Please draw the nose piece of a small wooden racing car. It closes the front visually and may be the first thing to meet a wall: the car has 66 g, which at 0.9 m/s is about 0.03 J.

Two uprights, 34 mm apart, carry it on a slope of 16°, nose down. Each ends in a tab 9 mm long (along the slope) and 2.5 mm thick and high, standing square to the slope. Measure from the point midway between the tabs. A solar panel begins 17.5 mm up the slope; leave a gap there so that the wiring beneath can be seen. The front wheels turn on either side, with 67 mm free between them. Nothing limits the piece toward the front within 25 mm.

It is pushed on by a child, without glue, and can be taken off again. Dry use. Yearly need: 20,000.

A flat arrow shape, laser cut from 2.5 mm plywood, is enough for a piece that only sits on two tabs.

It is about 52 mm wide and 25 mm long. Its point reaches 17 mm down the slope, and its rear edge stops 8.5 mm up it, which leaves 9 mm of open view before the panel.

Since it can hit walls and shins, all outer corners are rounded to 1.5 mm and the nose is blunt. The slots, 2.4 × 8.9 mm at ±17 mm, are 0.1 mm tighter than the tabs both ways. Behind them 4 mm of wood remains, and about 5 mm in front, where a knock arrives.

Two chevrons on the centre line and a curved dart on either side are cut through as ornament. They lie between the slots.

The part in OpenSCAD (millimetres):

```openscad
// Front wing.

$fn = 96;

PLY = 2.5;  // set to each batch of sheet as measured
GRIP = 0.1;  // a slot is so much smaller than its tab, both ways
RIB_X = 17;
WING_TAB = 9;
WING = [[0, -17], [24.3, -7], [26.5, 8.5], [12, 8.5], [0, 5.2]];
WING_R = 1.5;
ARROWS = [[[0, -3.6], [6.3, 0.8], [0, -0.4]], [[0, -9.7], [4.8, -4.3], [0, -6.8]]];
DART = [[9.6, 2.8], [9.6, -7], [12.3, -0.4]];
DART_RADII = [20, 5];
ARC_STEPS = 16;
EPS = 0.01;

// The whole outline of a half that starts and ends on x = 0.
function mirrored(half) =
    concat(half, [for (i = [len(half) - 2 : -1 : 1]) [-half[i][0], half[i][1]]]);

// Points of the short arc from a up to, but without, b; it bulges to the left.
function arc(a, b, r) =
    let (
        d = b - a,
        chord = norm(d),
        centre = (a + b) / 2 + [d[1], -d[0]] / chord * sqrt(r * r - chord * chord / 4),
        start = atan2(a[1] - centre[1], a[0] - centre[0]),
        sweep = 2 * asin(chord / 2 / r)
    )
    [for (i = [0 : ARC_STEPS - 1])
        let (t = start - sweep * i / ARC_STEPS)
        centre + r * [cos(t), sin(t)]];

// A slot that grips a tab of that size.
module slot(across, along) {
    square([across - GRIP, along - GRIP], center = true);
}

module dart() {
    polygon(concat(
        [DART[0]],
        arc(DART[1], DART[2], DART_RADII[0]),
        arc(DART[2], DART[0], DART_RADII[1])
    ));
}

// The outline with its outer and inner corners rounded.
module outline() {
    offset(r = WING_R)
        offset(r = -2 * WING_R)
            offset(delta = WING_R)
                polygon(mirrored(WING));
}

module openings() {
    for (x = [-RIB_X, RIB_X])
        translate([x, 0]) slot(PLY, WING_TAB);
    for (arrow = ARROWS)
        polygon(mirrored(arrow));
    dart();
    mirror([1, 0, 0]) dart();
}

difference() {
    linear_extrude(height = PLY) outline();
    translate([0, 0, -EPS])
        linear_extrude(height = PLY + 2 * EPS) openings();
}
```
